We need the plate that closes the back of a glass lifter's head and carries the crane's pull from the lifting eye into two side bars. Take the eye's centre as datum.

- The side bars are 10 mm thick, with outer faces 136 mm apart, and end 62 mm below the datum.
- The eye is a 15 mm plate on the centreline. It has a 50 mm bore and an outer radius of 40 mm, and its straight foot ends 40 mm below the datum.
- The back edges of bars and eye lie in one plane, and your plate lies against it.
- A latch spring of 13 mm outside diameter presses on the plate's front with about 56 N, on the centreline 55.5 mm below the datum. An M6 screw from behind guides it.

The worst pull on this plate is 6 kN. The crane's hook needs free room beside the eye. The lifter works in halls and dry yards. Yearly need: 120.

The plate is a short beam: 6 kN arrives in the middle and leaves through the two bars. It is laser cut from 6 mm S355, which welds well to both.

It is 136 mm wide, flush with the bars' outer faces, and overlaps their last 24 mm. Above the bars it tapers to the eye's own 15 mm, ending 10 mm above the eye's centre. That gives a long weld along the eye and leaves the sides free for the crane's hook.

Half the load at 63 mm from the middle makes 3 kN x 63 mm = 189 N m. Over the full 96 mm height that is only about 20 MPa, so strength does not set the thickness. Six millimetres gives the M6 guide screw six turns of thread without a nut. That hole is drilled and tapped through, 55.5 mm below the eye's centre.

The model, in CadQuery:

```python
"""Rear head plate. The origin lies 680 mm below the eye's centre; y points up, and z runs from the plate's back to its front."""

import cadquery as cq

M6 = (6, 1)
TIE_T = 6
BAR_W = 136
BAR_TOP = 618
HEAD_Y = 594
HEAD_APEX = 690
EYE_T = 15
LATCH_AT = (596, 186)
HOOK_SPRING_Y = 28.5

REAR_HEAD_HOLES = [(0, LATCH_AT[0] + HOOK_SPRING_Y)]

result = (
    cq.Workplane("XY")
    .polyline([
        (-BAR_W / 2, HEAD_Y),
        (BAR_W / 2, HEAD_Y),
        (BAR_W / 2, BAR_TOP),
        (EYE_T / 2, HEAD_APEX),
        (-EYE_T / 2, HEAD_APEX),
        (-BAR_W / 2, BAR_TOP),
    ])
    .close()
    .extrude(TIE_T)
    .faces(">Z")
    .workplane(origin=(0, 0, TIE_T))
    .pushPoints(REAR_HEAD_HOLES)
    .hole(M6[0])
)
```
